A robot turns its tool through toothed belts that cross its joints. At shoulder and elbow, a pulley running freely on the joint shaft passes the motion from one belt to the next. Heights count from its lower end.

- Two T5 belts, 10 mm wide, centred at 7 and 37 mm; 39 teeth, as on the tool's pulley.
- Two ball bearings, 25 × 47 × 12 mm, at 6 to 18 and 32 to 44 mm, with a 14 mm spacer between their inner rings.
- Pressed-on guide discs, 54 mm bore and 1.5 mm thick, at both ends at the shoulder and at the lower end only at the elbow; a spiral ring for a 57 mm groove goes under the upper belt.
- With its guides it must pass a 67 mm hole.
- At the shoulder, a bent steel flag 10 mm wide is screwed on between the belts with an M4 screw and must not twist.
- Torque 4 N m. 2,400 a year.

Both belts need the same 39 teeth, so I start from ready-toothed aluminium bar and turn the rest. The teeth are 61.2 mm across, and with 66 mm guides the pulley still passes the 67 mm hole. Each end is turned down to a 54.09 mm spigot that the discs are pressed on. The ring's groove starts at 30 mm, just under the upper belt.

The bearing seats are bored from both ends, with a 41 mm shoulder between them. That shoulder is 13.8 mm long against the 14 mm inner spacer. The 0.2 mm of room keeps the clamped inner rings from straining the bearings.

Between the belts a flat is milled for the flag, 14 mm high, and its upper wall keeps the flag square. The M4 tap enters there, where the wall is 8 mm thick. At a bearing seat it would be 5 mm. One design serves both joints; at the elbow the flat and the upper spigot stay unused. Anodising protects the teeth.

CAD program (build123d, mm):

```python
"""Double pulley, with z = 0 at its lower end. BELT_Z, PULLEY_Z, PULLEY_BEARING_Z, ROLL_FLAG_Z and ROLL_FLAG_SCREW_Z count from the robot's table, 344 below that."""

import math
from typing import NamedTuple
from build123d import *

RING_PRESS = 0.02
PULLEY_BEARING = (25, 47, 12)
SPACER_LONG = 14
BELT_PITCH = 5
BELT_Z = (351, 381)
PULLEY_TEETH = 39
PULLEY_FACE = 14
PULLEY_FLANGE, PULLEY_FLANGE_PRESS = (54, 66, 1.5), 0.09
BELT_RING = (57, *PULLEY_FLANGE[1:])  # a spiral ring in a groove of each double pulley is the flange under the upper belt
PULLEY_Z = (BELT_Z[0] - PULLEY_FACE / 2, BELT_Z[1] + PULLEY_FACE / 2)
ROLL_FLAG_R = (28.5, 56)
ROLL_FLAG_Z = 357.5
ROLL_FLAT = 14
ROLL_FLAG_SCREW_Z = 365.5
UP = (Align.CENTER, Align.CENTER, Align.MIN)
CUT = Mode.SUBTRACT
COARSE = {3: 0.5, 4: 0.7, 5: 0.8, 6: 1, 8: 1.25, 10: 1.5, 12: 1.75, 20: 2.5}
TAP_DRILL = {3: 2.5, 4: 3.3, 5: 4.2, 6: 5, 8: 6.8, 10: 8.5, 12: 10.2, 20: 17.5}


class Holes(NamedTuple):
    """Like holes: their mouths, the way they go in, and a counterbore or spot face (diameter, depth)."""
    at: list
    way: tuple
    d: float
    depth: float
    kind: str = "drill"  # or "tap", "ream"
    blind: bool = False
    sunk: tuple = ()
    over: float = 0  # metal that stands above the mouth
    pitch: float = 0  # of a fine thread

    @property
    def lead(self):
        return self.pitch or COARSE.get(self.d, 0)

    @property
    def core(self):
        return self.d - self.pitch if self.pitch else TAP_DRILL[self.d]


def drill(*sets):
    for h in sets:
        top = -h.over
        side = [(h.sunk[0] / 2, top), (h.sunk[0] / 2, h.sunk[1]), (h.d / 2, h.sunk[1])] if h.sunk else [(h.d / 2, top)]
        side.append((h.d / 2, h.depth))
        if h.blind and h.kind == "tap":
            side += [(h.core / 2, h.depth), (h.core / 2, h.depth + 2 * h.lead)]
        if h.blind and h.kind == "ream":
            side += [(h.d / 2 - 0.1, h.depth), (h.d / 2 - 0.1, h.depth + 0.5)]
        point = side[-1][0] * math.tan(math.radians(20)) if h.blind else 0
        tool = Solid.revolve(half_section([(0, top), *side, (0, side[-1][1] + point)]), 360, Axis.Z)
        add([Plane(p, z_dir=h.way) * tool for p in h.at], mode=CUT)


def half_section(points):
    return Face(Wire.make_polygon([(r, 0, z) for r, z in points]))


def spin(points, mode=Mode.ADD):
    """Revolves a half section of (radius, height) about z."""
    revolve(half_section(points), Axis.Z, mode=mode)


def round_bar(d, z0, z1, at=(0, 0), mode=Mode.ADD):
    with Locations((*at, z0)):
        Cylinder(d / 2, z1 - z0, align=UP, mode=mode)


def block(x0, x1, y0, y1, z0, z1, mode=Mode.ADD):
    with Locations((x0, y0, z0)):
        Box(x1 - x0, y1 - y0, z1 - z0, align=Align.MIN, mode=mode)


def outline(points, radius=0):
    """A closed outline; a point's third number is its own corner radius."""
    area = sum(a[0] * b[1] - b[0] * a[1] for a, b in zip(points, points[1:] + points[:1]))
    points = points if area > 0 else points[::-1]
    with BuildSketch() as sketch:
        Polygon(*[p[:2] for p in points], align=None)
        for p in points:
            if r := p[2] if len(p) > 2 else radius:
                fillet(sketch.vertices().sort_by_distance((*p[:2], 0))[0], r)
    return sketch.sketch


def raise_plan(plan, z0, z1, taper=0, mode=Mode.ADD):
    extrude(Pos(0, 0, z0) * plan, abs(z1 - z0), dir=(0, 0, math.copysign(1, z1 - z0)), taper=taper, mode=mode)


def polar(radius, angle):
    return radius * math.cos(math.radians(angle)), radius * math.sin(math.radians(angle))


def bore_mouth(d, z, way, at=(0, 0), size=0.8):
    """Lead-in chamfer of an upright bore that goes in along way (1 or -1)."""
    with Locations(Plane((*at, z), z_dir=(0, 0, way))):
        Cone(d / 2 + size, d / 2 - 1, size + 1, align=UP, mode=CUT)


PULLEY_BEARING_Z = (PULLEY_Z[1] - 2 * PULLEY_BEARING[2] - SPACER_LONG, PULLEY_Z[1] - PULLEY_BEARING[2])


def pitch_radius(teeth):
    return teeth * BELT_PITCH / (2 * math.pi)


def pulley_outline(teeth):
    """T5 grooves, the first on +x."""
    tip = pitch_radius(teeth) - 0.42
    groove = [(tip, -1.6), (tip - 1.95, -0.9), (tip - 1.95, 0.9), (tip, 1.6)]
    return [polar(r, 360 * k / teeth + math.degrees(w / r)) for k in range(teeth) for r, w in groove]


def toothed_rim(length):
    """With a spigot at its foot for the flange that the belt rests on."""
    round_bar(PULLEY_FLANGE[0] + PULLEY_FLANGE_PRESS, 0, PULLEY_FLANGE[2])
    raise_plan(outline(pulley_outline(PULLEY_TEETH)), PULLEY_FLANGE[2], length)


DOUBLE_PULLEY_L, PULLEY_FLOAT = PULLEY_Z[1] - PULLEY_Z[0], 0.2  # the lower seat is deeper, so that the spacers don't strain the bearings
BELT_GROOVE, BELT_RING_Z, TOP_FLANGE_Z = (*BELT_RING[:2], BELT_RING[2] + 0.1), DOUBLE_PULLEY_L - PULLEY_FACE, DOUBLE_PULLEY_L - PULLEY_FLANGE[2]
ROLL_FLAT_Z = ROLL_FLAG_Z - 0.5 - PULLEY_Z[0]
ROLL_FLAG_TAP = Holes([(ROLL_FLAG_R[0], 0, ROLL_FLAG_SCREW_Z - PULLEY_Z[0])], (-1, 0, 0), 4, 8.5, "tap")

(low, high), (groove, d, t) = (z - PULLEY_Z[0] for z in PULLEY_BEARING_Z), BELT_GROOVE
with BuildPart() as pulley:
    toothed_rim(TOP_FLANGE_Z)
    round_bar(PULLEY_FLANGE[0] + PULLEY_FLANGE_PRESS, TOP_FLANGE_Z, DOUBLE_PULLEY_L)  # for the flange over the upper belt, which only the shoulder's pulley has
    spin([(groove / 2, BELT_RING_Z), (d / 2, BELT_RING_Z), (d / 2, BELT_RING_Z + t), (groove / 2, BELT_RING_Z + t)], CUT)
    Hole(PULLEY_BEARING[1] / 2 - 3)
    round_bar(PULLEY_BEARING[1] - RING_PRESS, 0, low + PULLEY_BEARING[2] + PULLEY_FLOAT, mode=CUT)
    round_bar(PULLEY_BEARING[1] - RING_PRESS, high, DOUBLE_PULLEY_L, mode=CUT)
    bore_mouth(PULLEY_BEARING[1], 0, 1, size=0.5)
    bore_mouth(PULLEY_BEARING[1], DOUBLE_PULLEY_L, -1, size=0.5)
    block(ROLL_FLAG_R[0], 40, -20, 20, ROLL_FLAT_Z, ROLL_FLAT_Z + ROLL_FLAT, CUT)  # between the belts, for the roll flag
    drill(ROLL_FLAG_TAP)

result = pulley.part
```
